On a coil winder's guide arm, a small plastic pulley turns the wire towards the nozzle. This part is the pulley's fixed axle. Distances run from the arm's back face.

- Arm: 16 mm thick, bore 10 mm, with an M4 screw pressing sideways at 8 mm.
- Pulley bearing 6800, 10 × 19 × 5 mm, centred at 38.5 mm. Its inner ring is 12.9 mm outside; the outer ring turns.
- A loose sleeve, 12.5 mm outside, fills the space between arm and bearing.
- An idle roller 50 mm long runs beyond, on an M6 × 65 screw locked by a 3 mm nut. The nut seats at 52 mm, and 11.5 mm of the screw goes into this part.
- Wire under 30 N turns by 30° on the pulley, which loads it with 2 × 30 × sin 15° = 15.5 N.
- Handled daily, without paint or oil; 500 a year.

The bearing's inner ring has to be held from both sides without anything touching the ring that turns. The sleeve holds one side, so the rod needs a shoulder on the other. I make it 12.5 mm across, just under the 12.9 mm of the inner ring, and start it at 41 mm, where the bearing ends.

The rest is 9.99 mm, which slides closely into bearing and arm. Bearing, sleeve and arm all go on from the same end, and the arm's M4 screw then locks the lot.

The thick end runs on to 52 mm and is tapped M6, 15 mm deep, for the roller's screw.

The pulley's 15.5 N act 22.5 mm from the arm and bend the rod with about 4 MPa, so the bearing sets the diameter, not strength. Stainless 303 turns easily and needs only passivating to stay clean under daily handling.

The part in CadQuery (millimetres):

```python
"""Pulley rod."""

import cadquery as cq

B6800 = (10, 19, 5)
GUIDE_T = 16
HOLDER_Z = GUIDE_T + 17
HOLDER_T = 19
GUIDE_ROD_D = 10
GUIDE_ROD_L = HOLDER_Z + HOLDER_T
GUIDE_ROD_TAP = 15
IDLER_SCREW = 6
WIRE_Z = HOLDER_Z + 5.5

collar = WIRE_Z + B6800[2] / 2  # behind the pulley's bearing
rod = (
    cq.Workplane("XY")
    .circle((GUIDE_ROD_D - 0.01) / 2)
    .extrude(collar)
    .faces(">Z")
    .workplane()
    .circle(12.5 / 2)
    .extrude(GUIDE_ROD_L - collar)
    .faces("<Z or >Z")
    .edges()
    .chamfer(0.5)
    .faces(">Z")
    .workplane()
    .hole(IDLER_SCREW, GUIDE_ROD_TAP)
)

result = rod
```
